- Steering pivot of the front wheel fork on a push-along machine; it turns with the fork.
- Datum: underside of the fixed housing, up positive.
- Two taper roller bearings 25 x 47 x 15, back to back, with the outer faces of their inner rings at +7 and +50 mm.
- A 30 mm shaft seal between 0 and +7.
- Above the upper bearing, a 6 mm washer with a 17 mm hole and an M16 lock nut take out the play.
- The fork's 6 mm crown has its top at -14 and a 24 mm hole. A disc 10 mm thick with a 32.06 mm bore lies on it and is centred by this part.
- Worst load: 1 kN sideways at the ground, 284 mm below the datum.
- The joint to the fork is permanent.
- Outdoors; 2,000 a year.

Above the collar every diameter steps down, so disc, seal and bearings all go on from the top. The stem is turned from S355 bar in two chuckings; this grade is strong enough and welds to the fork.

From the bottom:

- A 23.8 mm spigot passes through the crown and stands 3 mm proud for the weld.
- A 32 mm collar seats on the crown and centres the disc.
- A 30 mm land runs in the seal. Its top edge, at +7, has a polished 1 mm radius, because a sharp edge can cut the seal's lip as it goes on; the 28 mm that is left of the shoulder still stops the bearing.
- A 25.01 mm seat carries both bearings, and its shoulder at +7 stops the lower one.
- An M16 thread takes the nut.

The bearing seat ends at 49.5, half a millimetre short of the upper ring's face. The washer therefore presses on the bearing and not on the stem, and the nut can remove all play.

Bending is worst at the spigot: 1,000 N x 270 mm / 1,323 mm³ = 204 MPa, against a yield of 345 for bar of this thickness.

The model, in OpenSCAD:

```openscad
// Stem.

$fn = 96;

FORK_TOP = -14;
CASTER_BEARINGS = [7, 50];
STEM_R = 12.505;
SEAL_LAND_R = 15;
SEAL_EDGE_R = 1;  // polished, for the seal's lip to pass over

seal_edge = [
    for (a = [0 : 5 : 90])
        [SEAL_LAND_R - SEAL_EDGE_R + SEAL_EDGE_R * cos(a),
         CASTER_BEARINGS[0] - SEAL_EDGE_R + SEAL_EDGE_R * sin(a)]
];

STEM = concat(
    [
        [0, FORK_TOP - 9],
        [11, FORK_TOP - 9],
        [11.9, FORK_TOP - 8],
        [11.9, FORK_TOP],
        [16, FORK_TOP],
        [16, -1],
        [SEAL_LAND_R, 0]
    ],
    seal_edge,
    [
        [STEM_R, CASTER_BEARINGS[0]],
        [STEM_R, 49.5],
        [8, 49.5],
        [8, 76.5],
        [6.5, 78],
        [0, 78]
    ]
);  // its lock nut is run down until the bearings have no play

// Revolves corners [radius, z] about z.
module turned(profile) {
    rotate_extrude()
        polygon(profile);
}

module stem() {
    turned(STEM);
}

stem();
```
